Two parallel vehicle rails are kept at their distance by cross ties near the floor. This part connects one end of a tie to the flank of a rail.

Measured from the rail's flank and from the floor:
- The flank offers M8 threads in pairs 40 mm apart, at heights of 108 and 134 mm.
- The tie is 30 mm wide. Its top face lies 52 mm above the floor and has one M8 thread near its end.
- That thread lies anywhere from 50 to 85 mm off the flank, because the rails stand closer together in bends. There the tie also runs up to 5° askew.
- Hooks of passing vehicles sweep the space from 155 mm upward.
- Side force to pass from rail to tie: 1,030 N either way. The rail's feet keep it upright.
- The tie is lowered in from above, between rails already anchored.

3,200 are needed a year, for a dry hall with some spills.

The job is to turn a vertical flank into a horizontal seat with adjustment, which a folded angle does in one bend. I cut it from 6 mm S235 by laser, 70 mm wide, and powder-coat it.

The upright ends 149 mm above the floor, below the hooks, and has four 9 mm holes for the M8 pairs. The lower leg rests on top of the tie, so tie and brackets can be lowered in together. Its slot, 60 × 9 mm, lets the bolt sit from 41 to 93 mm off the flank, which covers both straight and bend with one part.

The side force enters at the leg, about 53 mm below the lower screws: 1030 × 53 = 55 N m. Beside the two screw holes 52 × 6² / 6 = 312 mm³ of the upright remain, so it sees 175 MPa against a yield of 235.

The part in CadQuery (millimetres):

```python
"""Tie bracket. x is measured from the rail's middle, so the flank lies at x = 30; z is the height above the floor."""

import cadquery as cq

RAIL_W = 60
RAIL_SLOTS = (108, 134)  # heights of the T-slots in both flanks
TIE_TOP = 52
TIE_BRACKET_W, TIE_BRACKET_T, TIE_BOLT = 70, 6, 20
BRACKET_SCREWS = [(y, z) for y in (-TIE_BOLT, TIE_BOLT) for z in RAIL_SLOTS]

RAIL_HALF = RAIL_W / 2
BEND_R = 8  # the bend's inner radius

bracket = (
    cq.Workplane("XZ")
    .polyline([
        (RAIL_HALF, 149),
        (RAIL_HALF, TIE_TOP),
        (145, TIE_TOP),
        (145, TIE_TOP + TIE_BRACKET_T),
        (RAIL_HALF + TIE_BRACKET_T, TIE_TOP + TIE_BRACKET_T),
        (RAIL_HALF + TIE_BRACKET_T, 149),
    ])
    .close()
    .extrude(TIE_BRACKET_W / 2, both=True)
)
bracket = bracket.edges(
    cq.selectors.NearestToPointSelector((RAIL_HALF + TIE_BRACKET_T, 0, TIE_TOP + TIE_BRACKET_T))
).fillet(BEND_R)
bracket = bracket.edges(
    cq.selectors.NearestToPointSelector((RAIL_HALF, 0, TIE_TOP))
).fillet(BEND_R + TIE_BRACKET_T)

screw_holes = (
    cq.Workplane("YZ", origin=(RAIL_HALF, 0, 0))
    .pushPoints(BRACKET_SCREWS)
    .circle(9 / 2)
    .extrude(TIE_BRACKET_T)
)
# sets the gauge
gauge_slot = (
    cq.Workplane("XY", origin=(97, 0, TIE_TOP))
    .slot2D(60, 9)
    .extrude(TIE_BRACKET_T)
)

result = bracket.cut(screw_holes).cut(gauge_slot)
```
